Inside the base of a delivery robot, two sheet decks stand above the chassis plate, one over the other, and the body's frame is screwed down on the upper one. We need the post that spaces them: four in each storey, the same part in both, 1,600 a year. From the chassis' top face upward there must be 100 mm clear, a 1.9 mm deck, 100 mm clear, a second 1.9 mm deck, then the frame's 6.35 mm foot. The chassis is 6.35 mm thick. Posts stand at the corners of a rectangle of 352 x 200 mm, on 8.5 mm holes in chassis and decks; the foot's holes are 9 mm, for M8 x 20 screws. Someone leaning on the robot's tray puts 102 N m on the frame, tipping it along the 200 mm side.

The tipping moment works out at 102 N m / 0.2 m / 2 = 255 N of pull on a post. The stud's 6.2 mm neck, with 30 mm², sees 8 N/mm², so the joint is chosen for easy stacking rather than strength.

Each post has an M8 stud below and an M8 thread above. The upper post's stud passes through the deck into the lower post, which clamps the deck without further screws.

The stud is 19 mm long. That passes the 6.35 mm chassis and a 9.2 mm lock nut with 3 mm to spare, and reaches 17 mm into the post beneath, whose thread is 20 mm deep. A 2 mm relief at the stud's root lets the shoulder seat flat.

I use 15.875 mm hexagon bar in free-cutting steel. A spanner holds it as it comes, so only the ends are turned. Zinc plating protects it.

The model, in OpenSCAD:

```openscad
// Pillar.

$fn = 96;

PILLAR_L = 100;
PILLAR_AF = 15.875;
PILLAR_STUD = 19;
PILLAR_TAP = 20;
eps = 0.01;

// A piece revolved about z from its (diameter, z) outline.
module turned(profile) {
    rotate_extrude()
        polygon([for (p = profile) [p[0] / 2, p[1]]]);
}

module post(length, tap) {
    difference() {
        union() {
            cylinder(h = length, r = PILLAR_AF / 2 / cos(30), $fn = 6);
            // M8 stud with its relief
            turned([
                [0, -PILLAR_STUD],
                [6.4, -PILLAR_STUD],
                [8, 0.8 - PILLAR_STUD],
                [8, -2],
                [6.2, -2],
                [6.2, eps],
                [0, eps]
            ]);
        }
        translate([0, 0, length - tap])
            cylinder(h = tap + eps, d = 8);
        translate([0, 0, length - tap - 3])
            cylinder(h = tap + 3 + eps, d = 6.8);
    }
}

post(PILLAR_L, PILLAR_TAP);
```
